Datum: a point on the vehicle's deck; y is the camera's heading seen from above, x to its right, z up.
- Holds one camera that looks up at hanging fruit, 42 degrees above level.
- Camera: 44 wide, 64 long, 29 mm high; 150 g with lens and plugs. Its underside is centred at x = -24, y = -10, z = 84. Four M3 threads there, 16 mm apart across and 30 mm along.
- Deck: two M5 threads at x = 20, y = ±9, screwed from above with the camera in place.
- The leads leave at the back and need 26 mm for their plugs.
- The view must not shift when somebody brushes past.
- Drips from above. Ten a year.

The camera sits to the left of its deck screws, and that suggests the form: an upright in the middle, a foot to the right, a slanted shelf to the left. The screwdriver then comes straight down on the foot, past the camera, and the M3 screws are reached from under the open shelf.

All of it is one blank of 3 mm 5052, laser cut and folded twice. The tilt lies in the angle of the upper fold line, so no joint can slip out of adjustment. The camera weighs only 1.5 N. The 3 mm are there for the hand that knocks against it.

The shelf measures 46 x 56 mm. It reaches under the camera's full width, and is shorter than the 64 mm body, so lens and plugs stay free. The upright is 38 mm wide at the foot and widens toward the shelf. Bare aluminium needs no paint here.

The part in build123d (millimetres):

```python
"""Left camera bracket."""

import math
from build123d import *

X, Y, Z = Vector(1, 0, 0), Vector(0, 1, 0), Vector(0, 0, 1)
BOTH = (-1, 1)
STAND = (Align.CENTER, Align.CENTER, Align.MIN)
CUT = Mode.SUBTRACT


def polar(radius, angle):
    return radius * math.cos(math.radians(angle)), radius * math.sin(math.radians(angle))


CLEAR = {2: 2.4, 3: 3.4, 4: 4.5, 5: 5.5, 6: 6.6}
PLATE, PLATE_BEND = 3, 4  # chassis sheet and its inside radius
CAMERA_TILT = 42
CAMERA_SEAT = (-10, 84)  # middle of the camera's underside on its bracket: y, z
CAMERA_SCREWS = [(x, y) for x in (-8, 8) for y in (-15, 15)]
BRACKET_LEG, BRACKET_FOOT, BRACKET_SHELF, BRACKET_HEAD = 38, 32, 46, 56
BRACKET_SCREWS = [(-20, y, PLATE) for y in (-9, 9)]
SHELF = Pos(0, *CAMERA_SEAT) * Rot(CAMERA_TILT, 0, 0)


def toward(point, way):
    """A place whose z points that way."""
    return Location(Plane(point, X if abs(Vector(way).X) < 0.9 else Y, way))


def spot(frame, *point):
    return tuple((frame * Pos(*point)).position)


def holes(points, way, d, depth):
    with Locations(*[toward(p, way) for p in points]):
        Cylinder(d / 2, depth, align=STAND, mode=CUT)


def across(x):
    """Sketches in y and z."""
    return Plane.YZ.offset(x)


def outline(plane, corners):
    """A polygon; a third number rounds that corner."""
    turn = sum(a[0] * b[1] - a[1] * b[0] for a, b in zip(corners, [*corners[1:], corners[0]]))
    with BuildSketch(plane) as sketch:
        Polygon(*[c[:2] for c in (corners if turn > 0 else corners[::-1])], align=None)
        for u, v, radius in [c for c in corners if len(c) > 2]:
            fillet(sketch.vertices().sort_by_distance((u, v, 0))[0], radius)
    return sketch.sketch


def flange(a, b, out, up, sheet, radius, height):
    """A wall folded up square from the edge a to b of a sheet's outer face; it stands radius + sheet further out."""
    r, run = radius + sheet, Vector(b) - Vector(a)
    with BuildSketch(Plane(a, out, Vector(out).cross(up))) as section:
        with BuildLine():
            RadiusArc((0, 0), (r, r), -r)
            Polyline((r, r), (r, height), (radius, height), (radius, r))
            RadiusArc((radius, r), (0, sheet), radius)
            Line((0, sheet), (0, 0))
        make_face()
    extrude(section.sketch, run.length, dir=run.normalized())


def make_camera_bracket():
    """An upright with a foot to one side and the camera's slanted shelf to the other."""
    r, leg = PLATE + PLATE_BEND, BRACKET_LEG / 2
    slope, normal = Vector(0, *polar(1, CAMERA_TILT)), Vector(0, *polar(1, CAMERA_TILT + 90))
    low, high = (Vector(0, *CAMERA_SEAT) - normal * r + slope * s * BRACKET_HEAD / 2 for s in BOTH)
    under = [p - normal * 16 for p in (low, high)]
    with BuildPart() as bracket:
        extrude(outline(across(0), [(-leg, r), (leg, r), (leg, under[1].Z - 10), (under[1].Y, under[1].Z), (high.Y, high.Z), (low.Y, low.Z), (-leg, under[0].Z + 4)]), PLATE)
        flange((PLATE, -leg, r), (PLATE, leg, r), -Z, -X, PLATE, PLATE_BEND, BRACKET_FOOT + PLATE)
        flange(low, high, normal, X, PLATE, PLATE_BEND, BRACKET_SHELF)
        holes(BRACKET_SCREWS, -Z, CLEAR[5], PLATE)
        holes([spot(SHELF, BRACKET_SHELF / 2 + 1 + x, y, 0) for x, y in CAMERA_SCREWS], -normal, CLEAR[3], PLATE)
    return bracket.part


with BuildPart() as bracket:
    add(make_camera_bracket())
    mirror(about=Plane.YZ, mode=Mode.REPLACE)

result = bracket.part
```
